Each end of each cylinder in our air actuator needs a face seal between the body and the part that closes it. That makes four in a unit and 20,000 a year.

Take the bore's centre as datum. The bore's mouth is 26.5 mm across. A 3 mm air passage lies 16.7 mm from the datum, towards the upper right on one cylinder and the upper left on the other. Bore and passage carry different pressures and must be sealed from each other as well as from outside.

The groove is 1.6 mm wide and 1.2 mm deep. Its centreline is a circle of 14.05 mm radius round the bore, joined to a loop of 2.95 mm radius round the passage. The faces close metal to metal. Pressure is normally up to 10 bar and reaches 24 bar for a moment at one end. Temperature is 0 to 60 °C.

One moulded nitrile piece seals both openings: a ring round the bore with a loop at its side round the passage. The part of the ring between them keeps the two pressures apart.

The shape is symmetrical about the line from bore to passage. Turned to suit, the same gasket serves left and right cylinders, so one mould covers all 20,000.

The cord is 1 mm wide and 1.6 mm high. When the faces meet, the 1.2 mm groove squeezes it by 25%. The groove is 0.6 mm wider than the cord, which leaves room for the rubber to spread; the cord fills about 80% of the section.

One side is flat, sits on the groove's floor and forms the mould's parting face. The edges of the other side are chamfered by 0.25 mm.

The part in CadQuery (millimetres):

```python
"""Gasket."""

from math import hypot
import cadquery as cq

WIDTH = 78
HEIGHT = 37
AXIS_Z = HEIGHT / 2
BORE_X = 20.2
MOUTH_D = 26.5
PASSAGE_X, PASSAGE_Z = WIDTH / 2 - 8.3, HEIGHT - 5.5  # the passage's centre, from the middle of the body's width and from its underside
CORD_W = 1
CORD_H = 1.6
CORD_EDGE = 0.25
GROOVE_W = 1.6
GASKET_R, LOOP_R = (MOUTH_D + GROOVE_W) / 2, 2.95  # centre lines round the bore's mouth and round the passage
LOOP_REACH = hypot(PASSAGE_X - BORE_X, PASSAGE_Z - AXIS_Z)


def gasket_band(width, height):
    """A ring round the bore with a loop toward +y round the passage."""
    outer_d, inner_d = 2 * LOOP_R + width, 2 * LOOP_R - width
    return (
        cq.Workplane("XY")
        .center(0, LOOP_REACH / 2)
        .slot2D(LOOP_REACH + outer_d, outer_d, 90)
        .slot2D(LOOP_REACH + inner_d, inner_d, 90)
        .extrude(height)
        .union(cq.Workplane("XY").circle(GASKET_R + width / 2).extrude(height))
        .cut(cq.Workplane("XY").circle(GASKET_R - width / 2).extrude(height))
    )


gasket = gasket_band(CORD_W, CORD_H).faces("<Z").edges().chamfer(CORD_EDGE)

result = gasket
```
